Cables for a moving carriage run in an energy chain along the back of a robot's frame. The lower run of the chain needs something to lie in. Positions are from the frame's middle, along its length.

- Chain: 170 mm wide, 40 high, with 4 mm feet at its end link.
- Its fixed end is held at −216 by two M6 screws, 28 mm apart across the chain, in a tapped bar underneath.
- From there the lower run reaches to −1,225 at the end of travel.
- Loose cables join it from the other direction and need support to about +800.
- The frame's upright side plate, S235, backs this part only between −940 and +940.
- Load: chain and cables, at most 10 kg a metre.
- Dusty hall; 12 a year.

A trough does both jobs: it keeps the chain in line and carries the loose cables. It is one channel folded from 2 mm S235, laser-cut first, 2,100 mm long. That takes it from −1,290, past the end of the lower run, to +810.

It is 230 mm wide, which leaves 28 mm beside the chain on each side. The flanges are 40 high: enough to guide the lower run, and low enough for the upper run to roll over freely.

One flange lies against the frame's side plate and is welded to it. Beyond −940 there is no plate, and the last 350 mm carry themselves; the two flanges make the thin sheet stiff enough for that. Two 6.6 mm holes take the chain's end screws, whose threads are in the bar below, since 2 mm is too thin to tap.

The model, in FreeCAD:

```python
"""Cable tray. X = 0 is its end at -1290 from the frame's middle."""

import FreeCAD as App
import Part
from FreeCAD import Vector

CLEAR = {3: 3.4, 4: 4.5, 5: 5.5, 6: 6.6, 8: 9, 10: 11, 12: 13.5, 16: 17.5, 24: 25}
CHAINS = {"wide": (85, 170, 70, 8, 6, 28), "flat": (67, 170, 40, 6, 6, 28), "slim": (67, 56, 40, 6, 5, 24)}
S_CHAIN_X = -250
TRAY_FROM = -1290
TRAY_L = 2100
TRAY_W = 230
TRAY_H = 40
TRAY_T = 2
BOTH = (-1, 1)


def holes(d, z0, z1, spots):
    return [Part.makeCylinder(d / 2, z1 - z0, Vector(x, y, z0)) for x, y in spots]


def channel(w, h, length, t):
    """A folded channel along X, its back on Z = 0 and its flanges reaching to h."""

    def block(width, z, radius):
        box = Part.makeBox(length, width, h - z, Vector(0, -width / 2, z))
        bends = [
            e for e in box.Edges
            if abs(e.CenterOfMass.x - length / 2) < 0.01 and abs(e.CenterOfMass.z - z) < 0.01
        ]
        return box.makeFillet(radius, bends)

    return block(w, 0, 2 * t).cut(block(w - 2 * t, t, t))


pitch, _, _, _, screw, spacing = CHAINS["flat"]
tray = channel(TRAY_W, TRAY_H, TRAY_L, TRAY_T)
spots = [(S_CHAIN_X + pitch / 2 - TRAY_FROM, side * spacing / 2) for side in BOTH]
result = tray.cut(holes(CLEAR[screw], 0, TRAY_T, spots))

Part.show(result)
```
